The base of a scissor lifting table is a welded frame on the floor, 2,420 x 1,830 mm outside, and this is its rear long side, meeting end members of the same section at square corners. Measured from the side's middle and the floor, it carries a roller track, 110 mm high and centred 106 mm up, on its inner face from 410 to 1,150 mm to the right, with 8 kN on the roller, and two stop posts of 60 x 50 mm on top, 825 mm to the left and 865 mm to the right, with 6 kN each. A 30 mm shaft for the service props passes right through it in the middle, 83 mm up, turning by hand and pressing down with 10 kN; 40 are needed a year.

The side lies on the floor, so it needs height for the track more than bending strength. A 60 x 160 x 4 mm tube of S235, on edge, backs the 110 mm track nearly to its top, at 161 mm. The 60 mm width leaves 5 mm on either side of each 50 mm deep post. The tube's corners are rounded to 8 mm, so its flat top is only 44 mm wide: the post overhangs the flat by 3 mm on either side, and the weld there must fill a gap of up to 0.6 mm.

Both ends are mitred at 45°. The frame's corners then close without caps, and no tube end stands open to the dust.

The shaft's bore is 30.5 mm and goes through both walls in one drilling, so the holes line up and the shaft turns by hand with 0.5 mm of play. If the inner wall took all 10 kN, it would see 10,000 / (30 x 4) = 83 MPa, well under the 235 at which the steel yields, so no bush is needed.

CAD program (build123d, mm):

```python
"""Rear base side. Drawn about the middle of the tube, 80 above the floor; seen from inside the frame, right is toward -X."""

from build123d import *

Y = Vector(0, 1, 0)
Z = Vector(0, 0, 1)
CUT = Mode.SUBTRACT


def box(w, h, wall):
    return {"type": "box", "w": w, "h": h, "wall": wall, "r": 2 * wall}


def on(origin, z=Z, x=None):
    """The place whose own z and x point these ways."""
    return Location(Plane(origin, x_dir=x, z_dir=z))


BASE_TUBE = (60, 160, 4)
BASE_L = 2420
BASE_H = 160
PACK_Z = 66
PACK_T = 8
PROP_TUBE = box(30, 50, 3)
PROP_SHAFT = {"type": "round", "d": 30}
PROP_Z = PACK_Z - PACK_T + PROP_TUBE["h"] / 2


def section(s):
    """The sketch of a stock section."""
    with BuildSketch() as sketch:
        if s["type"] == "box":
            RectangleRounded(s["w"], s["h"], s["r"])
            RectangleRounded(s["w"] - 2 * s["wall"], s["h"] - 2 * s["wall"], s["r"] - s["wall"], mode=CUT)
        elif s["type"] == "rect":
            Rectangle(s["w"], s["h"])
        elif s["type"] in ("round", "tube"):
            Circle(s["d"] / 2)
            if "wall" in s:
                Circle(s["d"] / 2 - s["wall"], mode=CUT)
        else:
            angle = s["type"] == "angle"
            align = (Align.MIN if angle else Align.CENTER, Align.MIN)
            Rectangle(s["w"], s["h"], align=align)
            with Locations((s["wall"] * angle, s["wall"])):
                Rectangle(s["w"] - 2 * s["wall"] * (not angle), s["h"], align=align, mode=CUT)
    return sketch.sketch


def bar(s, axis, length, start=0):
    """A sawn length of a section along X, Y or Z."""
    with BuildPart() as p:
        extrude({"X": Plane.YZ, "Y": Plane.ZX, "Z": Plane.XY}[axis].offset(start) * section(s), length)
    return p.part


def mitre(at, keep):
    split(bisect_by=Plane(at, z_dir=keep), keep=Keep.TOP)


def rods(d, starts, way, length, mode=Mode.ADD):
    with Locations(*[on(start, way) for start in starts]):
        Cylinder(d / 2, length, align=(Align.CENTER, Align.CENTER, Align.MIN), mode=mode)


def holes(d, mouths, way, depth):
    rods(d, mouths, way, depth, CUT)


def frame_side(s, length):
    """One side of a mitred frame, along X with its outside toward -Y."""
    with BuildPart() as p:
        add(bar(s, "X", length, -length / 2))
        for side in (-1, 1):
            mitre((side * (length - s["w"]) / 2, 0, 0), (-side, -1, 0))
    return p.part


depth = BASE_TUBE[0]

with BuildPart() as p:
    add(frame_side(box(*BASE_TUBE), BASE_L))
    holes(PROP_SHAFT["d"] + 0.5, [(0, BASE_TUBE[0] / 2, PROP_Z - BASE_H / 2)], -Y, depth)

result = p.part
```
